An operator's touch panel and a signal lamp stand on a short post above the deck of a robot cell, 795 mm over the floor, and the panel's bracket should rest on the post between 950 and 1020 mm. From the post's axis, both the deck below (8 mm with its backing) and the 5 mm bracket above have 9 mm holes at ±22.5 mm across the cell; on the axis, the lamp's M16 stud comes 9 mm through the bracket with a nut 22 mm across flats and 8 mm high, and its 5 mm lead runs down to a grommet in the deck. Someone may lean on the panel's edge with 250 N, 250 mm from the axis and square to the line of holes; 60 a year, indoors.

What is wanted is a hollow column with a thread on each side of the hollow, and a 90 × 45 mm slotted profile in 6063-T6 has just that. It is sawn to 190 mm, which puts the bracket at 985 mm, and anodised.

Its two cores lie at ±22.5 mm and are tapped M8, 20 mm deep, at both ends, so no flange or foot is needed. Leaning gives 250 × 0.25 = 62.5 N m. Over the 22.5 mm from the cores to the edge that is 2.8 kN, or 1.4 kN on each screw, which an M8 with 17 mm of thread carries.

The middle hollow is 24 × 40 mm. The lamp's nut fits its 24 mm width with its flats, and its 25.4 mm corners stop it after a turn of 11° to either side, so the nut cannot come off. Those 11° are enough to slacken it, though, so it needs thread lock, and is set with two flats in line with the hollow's sides before the bracket goes on. The lead runs down the same hollow, out of sight.

CAD program (build123d, mm):

```python
"""Pendant post."""

from math import hypot
from types import SimpleNamespace as Sizes
from build123d import *

REAM_ROOM = 0.6
PITCH = {3: 0.5, 4: 0.7, 5: 0.8, 6: 1, 8: 1.25, 10: 1.5, 12: 1.75, 16: 2}
PROFILE = 45
HALF = PROFILE / 2
SLOT, SLOT_LIP, SLOT_W, SLOT_DEEP, CORE_D, SKIN = 8.3, 4.5, 20, 12.2, 6.8, 2.5  # slot 8 profile
POST_H = 190
CUT = Mode.SUBTRACT


def corners(x, y):
    return [(x, y), (-x, y), (-x, -y), (x, -y)]


def chamfered(points):
    """An outline in which each corner (a, b, chamfer) is replaced by the two ends of its chamfer."""
    out = []
    for k, p in enumerate(points):
        for q in (points[k - 1], points[(k + 1) % len(points)]) if len(p) == 3 else ():
            f = p[2] / hypot(q[0] - p[0], q[1] - p[1])
            out.append((p[0] + (q[0] - p[0]) * f, p[1] + (q[1] - p[1]) * f))
        if len(p) == 2:
            out.append(p)
    return out


def revolved(profile):
    """A profile of (radius, z) or (radius, z, chamfer), revolved about z."""
    with BuildPart() as body:
        with BuildSketch(Plane.XZ):
            Polygon(*chamfered(profile), align=None)
        revolve(axis=Axis.Z)
    return body.part


def facing(origin, z, x=None):
    """A place whose z points that way."""
    return Plane(origin, x_dir=x or ((0, 1, 0) if abs(z[0]) > 0.9 else (1, 0, 0)), z_dir=z).location


def on_top(points, z):
    return [Pos(x, y, z) for x, y in points]


def underneath(points, z):
    return [facing((x, y, z), (0, 0, -1)) for x, y in points]


def tapped(places, m, depth, through=False, pitch=None, countersink=0):
    """A group of threads. A blind one is drilled two pitches deeper."""
    return Sizes(places=places, d=m, depth=depth, counterbore=None, countersink=countersink, ream=False, through=through, pitch=pitch or PITCH[m])


def hole_cutters(groups):
    """The solids that groups of holes take away."""
    cutters = []
    for g in groups:
        r = g.d / 2
        mouth = [(r, 0)]
        if g.counterbore:
            mouth = [(g.counterbore[0] / 2, 0), (g.counterbore[0] / 2, -g.counterbore[1]), (r, -g.counterbore[1])]
        if g.countersink:
            wide, sunk = g.counterbore or (0, 0)  # a sunken countersink lies in the cone that the wider drill leaves
            mouth = [(wide / 2, 0), (wide / 2, 0.3 * (wide - g.countersink) - sunk)] * bool(wide) + [(g.countersink / 2, -sunk), (r, r - g.countersink / 2 - sunk)]
        floor = [(0, -g.depth)]
        if not g.through:
            core, deep = (r - g.pitch / 2, g.depth + 2 * g.pitch) if g.pitch else (r - 0.04, g.depth + REAM_ROOM)
            floor = [(core, -g.depth), (core, -deep), (0, -deep - 0.6 * core)]
        cutter = revolved([(0, 0), *mouth, (r, -g.depth), *floor])
        cutters += [place * cutter for place in g.places]
    return cutters


def slotted(outline, slots, cores, voids):
    """A profile's section. slots: (x, y, way into the metal); voids: outlines of the hollows."""
    half = [(-1, SLOT / 2), (SLOT_LIP, SLOT / 2), (SLOT_LIP, SLOT_W / 2), (8, SLOT_W / 2), (SLOT_DEEP, 6)]
    with BuildSketch() as section:
        add(outline)
        with Locations(*[Pos(x, y) * Rot(0, 0, way) for x, y, way in slots]):
            Polygon(*[(a, -b) for a, b in half], *half[::-1], align=None, mode=CUT)
        with Locations(*cores):
            Circle(CORE_D / 2, mode=CUT)
        for void in voids:
            Polygon(*void, align=None, mode=CUT)
    return section.sketch


def rounded(w, h, r):
    with BuildSketch() as outline:
        RectangleRounded(w, h, r)
    return outline.sketch


WIDE_CORES = [(-HALF, 0), (HALF, 0)]


def wide_section():
    end = [(14.5, 7), (30, 7), (35.5, 12.5), (PROFILE - SKIN, 12.5), (PROFILE - SKIN, HALF - SKIN), (14.5, HALF - SKIN)]
    voids = [[(a * x, b * y) for x, y in end][::a * b] for a, b in corners(1, 1)] + [corners(12, HALF - SKIN)]
    return slotted(rounded(2 * PROFILE, PROFILE, 3), [(PROFILE, 0, 180), (-PROFILE, 0, 0)], WIDE_CORES, voids)


def core_threads(cores, length, ends=(0, 1)):
    return tapped([p for end in ends for p in (on_top(cores, length) if end else underneath(cores, 0))], 8, 20, through=True)


section = wide_section()
length = POST_H
holes = [core_threads(WIDE_CORES, POST_H)]

with BuildPart() as piece:
    extrude(section, amount=length, dir=(0, 0, 1))
    if holes:
        add(hole_cutters(holes), mode=CUT)

result = piece.part
```
